The rear legs of a spraying drone run from the skids up to the body, leaning 20 degrees inward. All distances are along the leg from the skid's axis.

The leg stands on a ledge at 11.5 mm and ends against a stop at 515.2 mm. The fittings have 20.1 mm bores (the cross tube's split clamp 20.0 mm) and M4 bolts: skid at 30 mm, cross tube at 96.8, tank clamp at 342.6, body socket at 495.2. The skid's bolt runs across the aircraft, the other three fore and aft.

In a hard level landing the skid pushes up with 200 N per leg. Tank, liquid and packs, 16 kg in all, rest on four such clamps, 55 mm inboard of the legs, and weigh three times as much at that moment. Mud and chemicals are normal. We need 4,000 a year, and spares should be easy to make.

Every fitting has a round bore, so the leg can be plain 20 mm tube, sawn to 503.7 mm, drilled and anodised. A spare then needs no mould, just a saw and a drill before it is anodised. I choose 6061-T6 with a 1 mm wall, whose section modulus is 270 mm³.

Below the cross tube the landing load bends the leg by 200 N x sin 20° x 97 mm = 6.6 N m. Each clamp adds up to 16 kg x 9.81 x 3 / 4 x 55 mm = 6.5 N m. Even if both met at one place, the stress would be 13.1 N m / 270 mm³ = 49 MPa, far below yield.

The holes are 4.5 mm for M4. The three upper ones run fore and aft, so they lie on the neutral axis when the leg bends sideways and cost little strength. The skid's hole runs the other way, but sits near the foot, where bending is small.

The part in build123d (millimetres):

```python
"""Rear leg: z runs up the leg from its lower end, 11.5 mm above the skid's axis; x runs across the aircraft and y fore and aft."""

import math
from build123d import *

ARM_Z = 540                        # arm axis above the floor
M4_CLEAR = 4.5
PLATE_T, PLATE_GAP = 1.5, 58
LOWER_Z = ARM_Z - PLATE_GAP / 2 - PLATE_T
GEAR_D = 20
GEAR_WALL = 1
GEAR_SEAT_L = 36
LEG_LEAN = 20
FOOT_D = 32
SKID_Z = FOOT_D / 2
TEE_BOLT = 30
SOCKET_L = 46
SOCKET_BOLT = 30
CLAMP_Z = 321
CLAMP_BOLT = 18
CROSS_Z = (163, 107)
CUT = Mode.SUBTRACT


def cos(angle):
    return math.cos(math.radians(angle))


def up_leg(z):
    return (z - SKID_Z) / cos(LEG_LEAN)


LEG_START, LEG_END = 11.5, up_leg(LOWER_Z) - SOCKET_L + GEAR_SEAT_L


def rod(d, start, end, end_d=None, mode=Mode.ADD):
    """A round boss or hole between two points, tapered if end_d is given."""
    way = Vector(end) - Vector(start)
    plane = Plane(start, z_dir=way)
    add(Solid.make_cone(d / 2, end_d / 2, way.length, plane) if end_d else Solid.make_cylinder(d / 2, way.length, plane), mode=mode)


def tube(d, wall, length, across=(), along=(0, 1, 0)):
    """Along z from 0; across: (z, diameter) of holes through both walls."""
    with BuildPart() as body:
        with BuildSketch():
            Circle(d / 2)
            Circle(d / 2 - wall, mode=CUT)
        extrude(amount=length)
        for z, hole in across:
            rod(hole, Vector(0, 0, z) - Vector(along) * d, Vector(0, 0, z) + Vector(along) * d, mode=CUT)
    return body.part


LEG_HOLES = sorted((s - LEG_START, M4_CLEAR) for s in (up_leg(CLAMP_Z) + CLAMP_BOLT, up_leg(LOWER_Z) - SOCKET_BOLT))
LEG_FOOT_HOLE = TEE_BOLT - LEG_START


def leg_holes(cross_z):
    return [(up_leg(cross_z) - LEG_START, M4_CLEAR), *LEG_HOLES]


cross_z = CROSS_Z[1]

with BuildPart() as body:
    add(tube(GEAR_D, GEAR_WALL, LEG_END - LEG_START, leg_holes(cross_z)))
    rod(M4_CLEAR, (-GEAR_D, 0, LEG_FOOT_HOLE), (GEAR_D, 0, LEG_FOOT_HOLE), mode=CUT)

result = body.part
```
